This part carries the travel gearbox of a rail-mounted machine. Datum: the pinion's upright axis at mid-setting; x away from the rack, y along the track.

- It joins the flat underside of a carriage beam 60 wide, centred at x = −164.
- The gearbox stands on a slide 160 (x) × 240 (y), held by four M12 screws at (±55, ±100). The slide must move ±4 in x to set the mesh, and must not shift or turn in y.
- A 130 mm nose reaches 6 below the slide, with the pinion under it. Round the nose, at (±58.3, ±58.3), the heads of four M10 screws hang under the slide, 16 across and 10 high.
- A grease nozzle and a felt wheel's axle, both M10, meet at (−14, 165).
- Peak force: 16 kN along y.
- Room: y from −260 to 520, x to 200, and 37 below the beam.
- 60 a year.

The gearbox needs a flat, guided seat in a frame that distorts when welded. So the plate is laser-cut from 19.05 mm S235, welded under the beam, and its seat is milled last.

The plate is 310 × 380 mm. The seat is a recess 168 × 240.6, about 2 mm deep. In x that gives the slide its ±4. In y only 0.6 of play is left, so the ends of the recess back up the clamping screws. If the screws slipped, 16 kN on a 136 × 2.05 mm edge would be 57 MPa, which mild steel bears.

Inside the seat is a window of 150 × 146. The 130 mm nose needs 138 in x over its whole adjustment, and the screw heads round it need 141 in x and 133 in y. The four M12 threads lie beyond the window, with 17 mm of depth under the recess. One M10 thread right through takes the nozzle from above and the felt wheel's axle from below. Four 10 mm holes hold the plate for machining.

The model, in OpenSCAD:

```openscad
/*
Drive plate. The origin is the middle of its underside, with z up; the pinion's axis stands at x = 49, y = 0.
*/

$fn = 96;
eps = 0.01;

SLAB = 19.05;
FIXTURE_D = 10;
RAIL_X = 250;
RACK_X = 350;
RACK = 40;
RACK_MODULE = 4;
PINION_D = 96;
FELT_PINION = [68, 36];
FELT_Y = 165;
PITCH_LINE = RACK_X + RACK / 2 - RACK_MODULE;
DRIVE_X = PITCH_LINE + PINION_D / 2;
FELT_X = PITCH_LINE + FELT_PINION[0] / 2;
DRIVE_PLATE = [310, 380];
DRIVE_WINDOW = [150, 146];
DRIVE_SEAT = 17;
SLIDE = [160, 240];
SLIDE_SCREWS = [110, 200];
SLIDE_TRAVEL = 8;
LONG_BEAM = [60, 120, 6];

function corners(w, h) = [for (s = [[1, 1], [-1, 1], [-1, -1], [1, -1]]) [s[0] * w / 2, s[1] * h / 2]];

// Holes through the slab at each point.
module bore(points, d) {
    for (p = points)
        translate([p[0], p[1], -eps])
            cylinder(d = d, h = SLAB + 2 * eps);
}

// A milled seat with round corners, cleared from z0 to z1.
module pocket(size, z0, z1, r = 11) {
    translate([0, 0, z0])
        plate(size, z1 - z0, r);
}

module rounded_rect(w, h, r) {
    offset(r = r)
        square([w - 2 * r, h - 2 * r], center = true);
}

module plate(size, t, r) {
    linear_extrude(height = t)
        rounded_rect(size[0], size[1], r);
}

DRIVE_PLATE_X = RAIL_X - LONG_BEAM[0] / 2 - 10 + DRIVE_PLATE[0] / 2;
SLIDE_WAY = [SLIDE[0] + SLIDE_TRAVEL, SLIDE[1] + 0.6];
FELT_HOLE = [FELT_X - DRIVE_PLATE_X, FELT_Y];
DRIVE_FIXTURE = corners(SLIDE[0], SLIDE[1] + 40);

difference() {
    plate(DRIVE_PLATE, SLAB, 20);
    translate([DRIVE_X - DRIVE_PLATE_X, 0, 0]) {
        pocket(SLIDE_WAY, DRIVE_SEAT, SLAB + eps);
        pocket(DRIVE_WINDOW, -eps, DRIVE_SEAT + eps);
        bore(corners(SLIDE_SCREWS[0], SLIDE_SCREWS[1]), 12);
        bore(DRIVE_FIXTURE, FIXTURE_D);
    }
    bore([FELT_HOLE], 10);
}
```
